A robot's hollow upper arm has a round opening at each end where the cable harness comes out. Two identical pieces, which are what you design, close each opening after the harness is in place. The harness already has its plugs on.

Datum: the opening's centre and its milled seat. The opening is 126 mm across and the seat 148. Six M4 threads lie on a 136 mm circle, the first 30° from the line where the two pieces meet.

On top sits a conduit fitting with a spigot up to 36 mm across and 8 mm long, which enters the cover on the centre. Its 5 mm flange reaches 36 mm from the centre and is held by two M5 x 16 screws, 28 mm either side of centre and square to the meeting line. They must not reach the cables behind.

Loads are the conduit's tugging and knocks from passing workpieces. Indoors, with oil mist. 1,600 pieces a year.

The cover has to close round a harness that is already in place, so each piece is half a disc with half of a 38 mm duct. One pattern serves all four.

I cast it in A356 in sand and mill only the seat and the crown. The meeting face stays as cast, with 1° of draft. The halves stand 2 mm apart at the seat, so that rough face never has to fit. The slit is not dust-tight, which the cables behind it can stand.

The M5 screw sets the height of the crown. It reaches 16 - 5 = 11 mm down, so the crown is 14 mm thick and the tip stays inside the metal. Toward the rim the cap falls to 8.5 mm.

Three M4 heads sit in pockets 4.5 mm deep, below the surface, with 4 mm of metal under them.

The part in FreeCAD (millimetres):

```python
"""Hub cap. One of two like halves, which close round the harness."""

import math

import FreeCAD as App
import Part
from FreeCAD import Vector

DRAFT, STOCK = 1, 3
CLEARANCE = {3: 3.4, 4: 4.5, 5: 5.5, 6: 6.6, 8: 9, 10: 11, 14: 16}
COUNTERBORE = {3: 6.5, 4: 8, 5: 10}


def polar(radius, angle):
    return radius * math.cos(math.radians(angle)), radius * math.sin(math.radians(angle))


def ring(diameter, count, first=None):
    """Spots on a bolt circle; unless told otherwise they straddle the x axis."""
    first = 180 / count if first is None else first
    return tuple(polar(diameter / 2, first + k * 360 / count) for k in range(count))


def profile(points):
    """A half section through (r, z) or (r, z, corner radius), to be revolved about Z."""
    corners = [Vector(p[0], 0, p[1]) for p in points]
    bends = []
    for i, p in enumerate(points):
        corner = corners[i]
        if len(p) == 2:
            bends.append((corner,))
            continue
        radius = p[2]
        before = (corners[i - 1] - corner).normalize()
        after = (corners[(i + 1) % len(corners)] - corner).normalize()
        half = before.getAngle(after) / 2
        inward = (before + after).normalize()
        start = corner + before * (radius / math.tan(half))
        middle = corner + inward * (radius / math.sin(half) - radius)
        end = corner + after * (radius / math.tan(half))
        bends.append((start, middle, end))
    edges = []
    for i, bend in enumerate(bends):
        edges.append(Part.LineSegment(bends[i - 1][-1], bend[0]).toShape())
        if len(bend) == 3:
            edges.append(Part.Arc(*bend).toShape())
    return Part.Face(Part.Wire(edges))


DUCT_D = 38
HOLDER_PITCH = 56
HOLDER_SCREW_D = 5
SLOPE = math.tan(math.radians(DRAFT))
CAP_D = 148
CAP_CIRCLE = 136
CAP_SCREW_D, CAP_GRIP = 4, 4
CAP_RIM, CAP_CROWN, CAP_SLIT = 8.5, 14, 2


def cap_skin():
    """Half a hub cap as moulded, with stock on its seat and its crown."""
    r, hole, crown, top = CAP_D / 2, DUCT_D / 2, HOLDER_PITCH / 2 + 9, CAP_CROWN + STOCK
    section = profile([(hole, -STOCK), (hole + SLOPE * (top + STOCK), top), (crown, top), (crown + 1, CAP_CROWN - 1, 2), (r - 15, CAP_RIM, 10),
                       (r - SLOPE * (CAP_RIM + STOCK), CAP_RIM, 1), (r, -STOCK)])
    whole = section.revolve(Vector(0, 0, 0), Vector(0, 0, 1), 360)
    side = Part.Face(Part.makePolygon([
        Vector(-CAP_D, CAP_SLIT / 2 - SLOPE * CAP_D, -CAP_D),
        Vector(-CAP_D, CAP_D, -CAP_D),
        Vector(-CAP_D, CAP_D, CAP_D),
        Vector(-CAP_D, CAP_SLIT / 2 + SLOPE * CAP_D, CAP_D),
        Vector(-CAP_D, CAP_SLIT / 2 - SLOPE * CAP_D, -CAP_D),
    ]))
    return whole.common(side.extrude(Vector(2 * CAP_D, 0, 0)))


# seat and crown faced off
cap = cap_skin().common(Part.makeBox(2 * CAP_D, 2 * CAP_D, CAP_CROWN, Vector(-CAP_D, -CAP_D, 0)))

for x, y in ring(CAP_CIRCLE, 6):
    cap = cap.cut(Part.makeCylinder(COUNTERBORE[CAP_SCREW_D] / 2, CAP_RIM - CAP_GRIP, Vector(x, y, CAP_GRIP)))
    cap = cap.cut(Part.makeCylinder(CLEARANCE[CAP_SCREW_D] / 2, CAP_GRIP + 1, Vector(x, y, -1)))

# the holder's thread goes right through the crown
cap = cap.cut(Part.makeCylinder(HOLDER_SCREW_D / 2, CAP_CROWN + 2, Vector(0, HOLDER_PITCH / 2, -1)))

result = cap
Part.show(result)
```
